Closing the gear room of a hand-sized robot servo, this cover also holds the upper ends of its shafts and is one of the faces that brackets screw to. Measured from the output axis and the joint face, x toward the motor, it meets a case with 1.2 mm walls that runs from x -10.1 to 35.1 and is 24.7 mm wide, its corners cut by 2.6 mm at the shaft end and rounded to 2.0 mm at the motor end. It takes a 10 x 2.5 mm bearing from z 2.8, flanged brass seats with 4.0 and 2.8 mm bodies at x 13.0 and 24.05 that reach z 5.3, an 18.5 mm wheel turning at x 13.0 up to z 2.7, a bracket face at z 8.0 with M2 tapping screws at x 8.3 and 29.0, y ±10.25, and 2 mm case screws with 3.2 x 1.3 mm heads at x -7.25, y ±9.35 and x 32.75, y ±10.25. A 20 mm horn turns above z 6.5 on a 5.9 mm spline, and a 15.8 x 10.7 mm label needs a place; at stall the bearing pushes with up to 255 N and the seats with 240 and 120 N. Yearly need: 50,000; any mould must open straight.

Everything faces up or down, so a straight-opening injection mould makes the cover in glass-filled nylon with 1.2 mm walls.

The top is stepped. Round the spline it stays at z 6.5, and the higher levels stand back to a radius of 10.8 mm, which clears the 20 mm horn. The bracket face rises 1.5 mm above that, with 1.6 mm pilot holes 4 mm deep, and a crest above it carries the label in a 0.2 mm recess.

Inside, bosses for the bearing and both seats are tied to the walls by 1.0 mm ribs, because all three take side loads. Bearing and seat holes are 0.04 mm under size for a light press. The bearing's shoulder is relieved to touch the outer ring only.

The two near screw heads sink into 1.5 mm counterbores, so 1.3 mm heads stay below anything that sweeps across. Short lips with 0.1 mm of play lead the cover into the case below.

CAD program (FreeCAD, mm):

```python
"""Top cover. The output axis is at x = y = 0 and the joint face at z = 26.6, so heights here are 26.6 more than the brief's."""

import math
import FreeCAD as App
import Part
from FreeCAD import Vector

CASE_NEAR, CASE_FAR, CASE_WIDTH = -10.1, 35.1, 24.7
CORNER_CHAMFER, CORNER_BLEND, CORNER_RADIUS, EDGE_RADIUS = 2.6, 1.8, 2.0, 0.25
UPPER_SEAM_Z = 26.6
TOP_Z = 33.1
SEAM_BREAK = 0.12
WALL, RIB, BOSS_FLOOR, LEAD_IN, INSIDE_RADIUS = 1.2, 1.0, 1.0, 0.3, 0.4
DRAFT, CORE_DRAFT, STEP_DRAFT = 0.5, 1.0, 5
LIP_HEIGHT, LIP_THICKNESS, LIP_LENGTH, LIP_PLAY, LIP_DRAFT, LIP_X, LIP_Y = 1.2, 1.0, 4.0, 0.1, 4.5, (3.2, 20.0), 5.4
PAD_HEIGHT, PAD_SLOPE, PAD_INSET, PAD_NEAR, STEP_BLEND = 1.5, 22, 0.25, 5.4, 0.15
TOP_FACE_Z = TOP_Z + PAD_HEIGHT
MOUNT_Y, MOUNT_NEAR_X, MOUNT_TOP_FAR_X, MOUNT_BOTTOM_FAR_X = 10.25, 8.3, 29.0, 32.75
MOUNT_HOLE, MOUNT_MOUTH = 1.6, 1.9
MOUNT_DEPTH, MOUNT_BOSS = 4.0, 3.8
BULGE_TOP = 3.1
TOP_MOUNTS = [(x, side * MOUNT_Y) for x in (MOUNT_NEAR_X, MOUNT_TOP_FAR_X) for side in (1, -1)]
BOTTOM_MOUNTS = [(x, side * MOUNT_Y) for x in (MOUNT_NEAR_X, MOUNT_BOTTOM_FAR_X) for side in (1, -1)]
CREST_NEAR, CREST_FAR, CREST_WIDTH, CREST_HEIGHT, CREST_SLOPE = 8.0, 34.25, 14.5, 1.1, 15
CREST_Z = TOP_FACE_Z + CREST_HEIGHT
HORN_ROOM_FOOT, HORN_ROOM_TOP, HORN_ROOM_STEP = 10.8, 11.6, 0.4
RING_DIAMETER, RING_DEPTH, SHAFT_HOLE = 10.7, 0.4, 6.3
LABEL_X = 22.5
LABEL_LENGTH = 15.8
LABEL_WIDTH = 10.7
LABEL_MARGIN, LABEL_DEPTH, LABEL_RECESS_RADIUS = 0.15, 0.2, 0.4
INDEX_RADIUS, INDEX_WIDTH, INDEX_DEPTH = 9.1, 0.6, 0.25
TICK_LENGTH, TICK_WIDTH, TICK_DEPTH, TICK_ANGLE, MARK_SLOPE = 1.5, 0.25, 0.1, 45, 25
NEAR_SCREWS = [(-7.25, side * 9.35) for side in (1, -1)]
FAR_SCREWS = BOTTOM_MOUNTS[2:]
COUNTERBORE, COUNTERBORE_DEPTH, CORNER_RECESS_RADIUS = 3.6, 1.5, 1.95
SCREW_CLEARANCE = 2.3
POST_RADIUS = 2.1
OUTPUT_CENTRES = 13.0
SHORT_PIN_CENTRES = 11.05
LONG_PIN_X = OUTPUT_CENTRES
SHORT_PIN_X = LONG_PIN_X + SHORT_PIN_CENTRES
END_PLAY = 0.2
WHEEL_CLEARANCE = 0.2
THRUST_GAP = 0.05
THRUST_RISE = 0.15
GEAR_GAP = END_PLAY + WHEEL_CLEARANCE
THIRD_FACE = 2.0
OUTPUT_FACE = 4.0
OUTPUT_WHEEL_Z = 22.65
THIRD_WHEEL_Z = OUTPUT_WHEEL_Z + OUTPUT_FACE + GEAR_GAP + 2 * THRUST_GAP
THIRD_TOP_Z = THIRD_WHEEL_Z + THIRD_FACE + THRUST_RISE
GEAR_CEILING_Z = THIRD_TOP_Z + END_PLAY - 2 * THRUST_GAP
PLASTIC_PRESS = 0.04
LONG_SEAT = dict(bore=2.02, diameter=4.0, flange=5.0)
SHORT_SEAT = dict(bore=1.22, diameter=2.8, flange=3.6)
SEAT_FLANGE_HEIGHT = 0.5
SEAT_HOLE_Z = TOP_Z - BOSS_FLOOR
UPPER_BEARING = (6.0, 10.0, 2.5)
UPPER_BEARING_Z = GEAR_CEILING_Z
BEARING_RELIEF = 0.1


def slope(height, angle):
    return height * math.tan(math.radians(angle))


def section(outline, z, inset):
    """The wire at height z of an outline, given as counter-clockwise (x, y, radius) corners, with its sides moved in."""
    points = [Vector(x, y, z) for x, y, _ in outline]
    corners = []
    for i, (_, _, radius) in enumerate(outline):
        before = (points[i] - points[i - 1]).normalize()
        after = (points[(i + 1) % len(points)] - points[i]).normalize()
        turn = before.cross(after).z
        corner = points[i] + (after - before) * (inset / turn)
        if radius:
            radius -= math.copysign(inset, turn)
            reach = radius * abs(turn) / (1 + before.dot(after))
            middle = corner + (after - before).normalize() * (math.hypot(radius, reach) - radius)
            corners.append((corner - before * reach, middle, corner + after * reach))
        else:
            corners.append((corner, None, corner))
    edges = []
    for i, (start, middle, end) in enumerate(corners):
        last = corners[i - 1][2]
        if (start - last).Length > 1e-6:
            edges.append(Part.LineSegment(last, start).toShape())
        if middle is not None:
            edges.append(Part.Arc(start, middle, end).toShape())
    return Part.Wire(edges)


def tapered(outline, start_z, end_z, angle):
    """An outline extruded from start_z to end_z, its sides leaning in by the draft angle."""
    inset = slope(abs(end_z - start_z), angle)
    return Part.makeLoft([section(outline, start_z, 0), section(outline, end_z, inset)], True, True)


def tapered_discs(points, diameter, start_z, end_z, angle):
    """Round pieces from start_z to end_z, leaning in by the draft angle."""
    height = abs(end_z - start_z)
    radius = diameter / 2
    way = Vector(0, 0, math.copysign(1, end_z - start_z))
    return [Part.makeCone(radius, radius - slope(height, angle), height, Vector(x, y, start_z), way) for x, y in points]


def rectangle(x0, x1, y0, y1, radius=0.0):
    return [(x0, y0, radius), (x1, y0, radius), (x1, y1, radius), (x0, y1, radius)]


def strip(x0, x1, width, radius=0.0):
    """A rectangle from x0 to x1 on the centre line."""
    return rectangle(x0, x1, -width / 2, width / 2, radius)


def edges_at(shape, z):
    return [e for e in shape.Edges if all(abs(v.Z - z) < 1e-4 for v in e.Vertexes)]


def top_edges(shape):
    """The edges of the highest face."""
    return max(shape.Faces, key=lambda f: f.CenterOfMass.z).Edges


def case_outline():
    """The case in plan: chamfered at the shaft end, rounded at the motor end."""
    y = CASE_WIDTH / 2
    return [
        (CASE_NEAR + CORNER_CHAMFER, -y, CORNER_BLEND),
        (CASE_FAR, -y, CORNER_RADIUS),
        (CASE_FAR, y, CORNER_RADIUS),
        (CASE_NEAR + CORNER_CHAMFER, y, CORNER_BLEND),
        (CASE_NEAR, y - CORNER_CHAMFER, CORNER_BLEND),
        (CASE_NEAR, -y + CORNER_CHAMFER, CORNER_BLEND),
    ]


def corner_patches(screws, radius):
    """For each screw, a round about it that runs out through the two nearest walls."""
    patches = []
    for x, y in screws:
        cx, cy = x + math.copysign(2 * radius, x), y + math.copysign(2 * radius, y)
        patches.append(rectangle(cx - 3 * radius, cx + 3 * radius, cy - 3 * radius, cy + 3 * radius, radius))
    return patches


def shell_room(seam_z, floor_z):
    """The inside of a shell between the four screw posts, from its seam to its floor, with rounded corners."""
    near, far, side = CASE_NEAR + WALL, CASE_FAR - WALL, CASE_WIDTH / 2 - WALL
    near_x, near_y = NEAR_SCREWS[0][0] + POST_RADIUS, NEAR_SCREWS[0][1] - POST_RADIUS
    far_x, far_y = FAR_SCREWS[0][0] - POST_RADIUS, FAR_SCREWS[0][1] - POST_RADIUS
    half = [
        (far, far_y, WALL / 2),
        (far_x, far_y, POST_RADIUS),
        (far_x, side, WALL / 2),
        (near_x, side, WALL / 2),
        (near_x, near_y, POST_RADIUS),
        (near, near_y, WALL / 2),
    ]
    outline = half + [(x, -y, radius) for x, y, radius in reversed(half)]
    room = tapered(outline, seam_z, floor_z, DRAFT)
    return room.makeFillet(INSIDE_RADIUS, edges_at(room, floor_z))


def lip_outlines(play=0.0):
    """Lips along the inside of the four walls, which reach past the seam into the next shell. Their outer faces stand `play` off the wall."""
    inner = WALL + LIP_THICKNESS
    edge = WALL + play
    lips = []
    for side in (1, -1):
        y0, y1 = sorted((side * (CASE_WIDTH / 2 - inner), side * (CASE_WIDTH / 2 - edge)))
        for x in LIP_X:
            lips.append(rectangle(x - LIP_LENGTH / 2, x + LIP_LENGTH / 2, y0, y1))
        y0, y1 = side * LIP_Y - LIP_LENGTH / 4, side * LIP_Y + LIP_LENGTH / 4
        lips.append(rectangle(CASE_NEAR + edge, CASE_NEAR + inner, y0, y1))
        lips.append(rectangle(CASE_FAR - inner, CASE_FAR - edge, y0, y1))
    return lips


def wall_bosses(points, diameter):
    """Bosses that run into the side walls."""
    bosses = []
    for x, y in points:
        reach = math.copysign(diameter, y)
        y0, y1 = sorted((y - reach / 2, y + 1.5 * reach))
        bosses.append(rectangle(x - diameter / 2, x + diameter / 2, y0, y1, diameter / 2))
    return bosses


def cross_rib(x):
    return strip(x - RIB / 2, x + RIB / 2, CASE_WIDTH)


def label_outline(x, margin, radius):
    reach = LABEL_LENGTH / 2 + margin
    return strip(x - reach, x + reach, LABEL_WIDTH + 2 * margin, radius)


def index_marks(tick_angles):
    """Two index grooves across the case, and the finer ticks round the axis."""
    groove = tapered(strip(INDEX_RADIUS, INDEX_RADIUS + CASE_WIDTH / 2, INDEX_WIDTH), TOP_Z, TOP_Z - INDEX_DEPTH, MARK_SLOPE)
    tick = tapered(strip(INDEX_RADIUS, INDEX_RADIUS + TICK_LENGTH, TICK_WIDTH), TOP_Z, TOP_Z - TICK_DEPTH, MARK_SLOPE)
    grooves = [groove.rotated(Vector(0, 0, 0), Vector(0, 0, 1), angle) for angle in (90, 270)]
    ticks = [tick.rotated(Vector(0, 0, 0), Vector(0, 0, 1), angle) for angle in tick_angles]
    return grooves, ticks


def half_section(points):
    """The section of a turned piece, from its (radius, z) corners."""
    return Part.Face(Part.makePolygon([Vector(r, 0, z) for r, z in points + points[:1]]))


def top_cover_hollow():
    """The inside of the top cover."""
    ceiling_z, seat_boss_z = TOP_Z - WALL, GEAR_CEILING_Z + SEAT_FLANGE_HEIGHT
    roof_z = CREST_Z - LABEL_DEPTH - WALL
    seats = ((LONG_PIN_X, LONG_SEAT["diameter"]), (SHORT_PIN_X, SHORT_SEAT["diameter"]))
    bore, outside, width = UPPER_BEARING

    # The room follows the steps of the top
    hollow = shell_room(UPPER_SEAM_Z, ceiling_z)
    pad_top_z = ceiling_z + PAD_HEIGHT
    under_pad = tapered(strip(HORN_ROOM_FOOT, MOUNT_TOP_FAR_X - MOUNT_BOSS / 2, 2 * MOUNT_Y), ceiling_z, pad_top_z, STEP_DRAFT)
    under_pad = under_pad.fuse(tapered(strip(HORN_ROOM_FOOT, CREST_FAR - WALL, CREST_WIDTH - WALL), ceiling_z, pad_top_z, STEP_DRAFT))
    under_pad = under_pad.cut(tapered_discs([(0, 0)], 2 * (HORN_ROOM_TOP + WALL), ceiling_z, pad_top_z, -STEP_DRAFT)).removeSplitter()
    hollow = hollow.fuse(under_pad).removeSplitter()
    under_crest = strip(HORN_ROOM_TOP + 2 * WALL, CREST_FAR - 1.5 * WALL, CREST_WIDTH - 2.5 * WALL, INSIDE_RADIUS)
    hollow = hollow.fuse(tapered(under_crest, pad_top_z, roof_z, STEP_DRAFT)).removeSplitter()
    hollow = hollow.cut([tapered(lip, UPPER_SEAM_Z, roof_z, -DRAFT) for lip in lip_outlines(play=-WALL / 2)])

    # Bosses for the bearing, the pin seats and the mounting screws, tied to the walls by ribs
    hollow = hollow.cut(tapered_discs([(0, 0)], outside + 2 * WALL, ceiling_z, UPPER_BEARING_Z, CORE_DRAFT))
    for x, diameter in seats:
        hollow = hollow.cut(tapered_discs([(x, 0)], diameter + 2 * WALL, roof_z, seat_boss_z, CORE_DRAFT))
    mount_boss_z = TOP_FACE_Z - MOUNT_DEPTH - BOSS_FLOOR
    hollow = hollow.cut([tapered(boss, ceiling_z, mount_boss_z, CORE_DRAFT) for boss in wall_bosses(TOP_MOUNTS, MOUNT_BOSS)])
    for rib in (strip(CASE_NEAR, CASE_FAR, RIB), *(cross_rib(x) for x in (0, LONG_PIN_X + RIB, SHORT_PIN_X))):
        hollow = hollow.cut(tapered(rib, roof_z, seat_boss_z + RIB / 2, DRAFT))
    hollow = hollow.removeSplitter()

    # The bearing's seat, relieved so that its shoulder touches the outer ring only
    base = Vector(0, 0, UPPER_BEARING_Z)
    hollow = hollow.fuse([
        Part.makeCylinder((outside - PLASTIC_PRESS) / 2, width, base),
        Part.makeCone(outside / 2 + LEAD_IN, outside / 2 - LEAD_IN, 2 * LEAD_IN, base),
        Part.makeCylinder((bore + outside) / 4, width + BEARING_RELIEF, base),
        Part.makeCylinder(SHAFT_HOLE / 2, TOP_Z - RING_DEPTH - UPPER_BEARING_Z, base),
    ]).removeSplitter()

    # Holes for the pin seats. The near half of each hole's end keeps the pin down; the far half is cored out to the roof
    for x, diameter in seats:
        base = Vector(x, 0, seat_boss_z)
        core = tapered_discs([(x, 0)], diameter - LEAD_IN, SEAT_HOLE_Z, roof_z - LEAD_IN, CORE_DRAFT)[0]
        core = core.common(tapered(strip(x, x + diameter, diameter), SEAT_HOLE_Z, roof_z - LEAD_IN, CORE_DRAFT))
        hollow = hollow.fuse([
            Part.makeCylinder((diameter - PLASTIC_PRESS) / 2, SEAT_HOLE_Z - seat_boss_z, base),
            Part.makeCone(diameter / 2 + LEAD_IN, diameter / 2 - LEAD_IN, 2 * LEAD_IN, base),
            core,
        ]).removeSplitter()

    # Holes for the case screws
    holes = tapered_discs(NEAR_SCREWS, SCREW_CLEARANCE, UPPER_SEAM_Z, TOP_Z - COUNTERBORE_DEPTH, DRAFT)
    holes += tapered_discs(FAR_SCREWS, SCREW_CLEARANCE, UPPER_SEAM_Z, TOP_Z, DRAFT)
    return hollow.fuse(holes).removeSplitter()


pad_foot = slope(EDGE_RADIUS, PAD_SLOPE)
grooves, ticks = index_marks((0, TICK_ANGLE, -TICK_ANGLE, 180))
cover = tapered(case_outline(), UPPER_SEAM_Z, TOP_Z, DRAFT)
cover = cover.makeFillet(EDGE_RADIUS, edges_at(cover, TOP_Z))
cover = cover.makeChamfer(SEAM_BREAK, edges_at(cover, UPPER_SEAM_Z))

# Mounting face, bulged round its holes, and the crest that carries the label; both stand back from the horn
pad = strip(PAD_NEAR - pad_foot, CASE_FAR - PAD_INSET + pad_foot, CASE_WIDTH - 2 * (PAD_INSET - pad_foot))
steps = tapered(pad, TOP_Z - EDGE_RADIUS, TOP_FACE_Z, PAD_SLOPE)
steps = steps.fuse(tapered_discs(TOP_MOUNTS, BULGE_TOP, TOP_FACE_Z, TOP_Z, -STEP_DRAFT)).removeSplitter()
recesses = [tapered(patch, TOP_FACE_Z, TOP_Z - EDGE_RADIUS, STEP_DRAFT) for patch in corner_patches(FAR_SCREWS, CORNER_RECESS_RADIUS)]
steps = steps.cut(recesses).removeSplitter()
steps = steps.makeFillet(STEP_BLEND, top_edges(steps))
crest = tapered(strip(CREST_NEAR, CREST_FAR, CREST_WIDTH), TOP_FACE_Z - STEP_BLEND, CREST_Z, CREST_SLOPE)
steps = steps.fuse(crest).removeSplitter()
steps = steps.makeFillet(STEP_BLEND, top_edges(steps))
crease = (HORN_ROOM_FOOT + slope(HORN_ROOM_STEP, STEP_DRAFT), TOP_Z + HORN_ROOM_STEP)
horn_room = half_section([(0, TOP_Z), (HORN_ROOM_FOOT, TOP_Z), crease, (HORN_ROOM_TOP, CREST_Z), (0, CREST_Z)])
steps = steps.cut(horn_room.revolve(Vector(0, 0, 0), Vector(0, 0, 1), 360))
cover = cover.fuse(steps).removeSplitter()

# Recesses, index marks and holes
cover = cover.cut(tapered_discs([(0, 0)], RING_DIAMETER, TOP_Z, TOP_Z - RING_DEPTH, STEP_DRAFT))
cover = cover.cut(tapered(label_outline(LABEL_X, LABEL_MARGIN, LABEL_RECESS_RADIUS), CREST_Z, CREST_Z - LABEL_DEPTH, STEP_DRAFT))
cover = cover.cut(grooves)
cover = cover.cut(ticks)
cover = cover.cut(tapered_discs(NEAR_SCREWS, COUNTERBORE, TOP_Z, TOP_Z - COUNTERBORE_DEPTH, CORE_DRAFT))
for x, y in TOP_MOUNTS:
    hole = Part.makeCylinder(MOUNT_HOLE / 2, MOUNT_DEPTH, Vector(x, y, TOP_FACE_Z - MOUNT_DEPTH))
    mouth = Part.makeCone(0, MOUNT_MOUTH / 2, MOUNT_MOUTH / 2, Vector(x, y, TOP_FACE_Z - MOUNT_MOUTH / 2))
    cover = cover.cut([hole, mouth])

# The hollow, and lips that lead the cover into the middle case
cover = cover.cut(top_cover_hollow()).removeSplitter()
cover = cover.fuse([tapered(lip, UPPER_SEAM_Z, UPPER_SEAM_Z - LIP_HEIGHT, LIP_DRAFT) for lip in lip_outlines(play=LIP_PLAY)])

result = cover.removeSplitter()
Part.show(result)
```
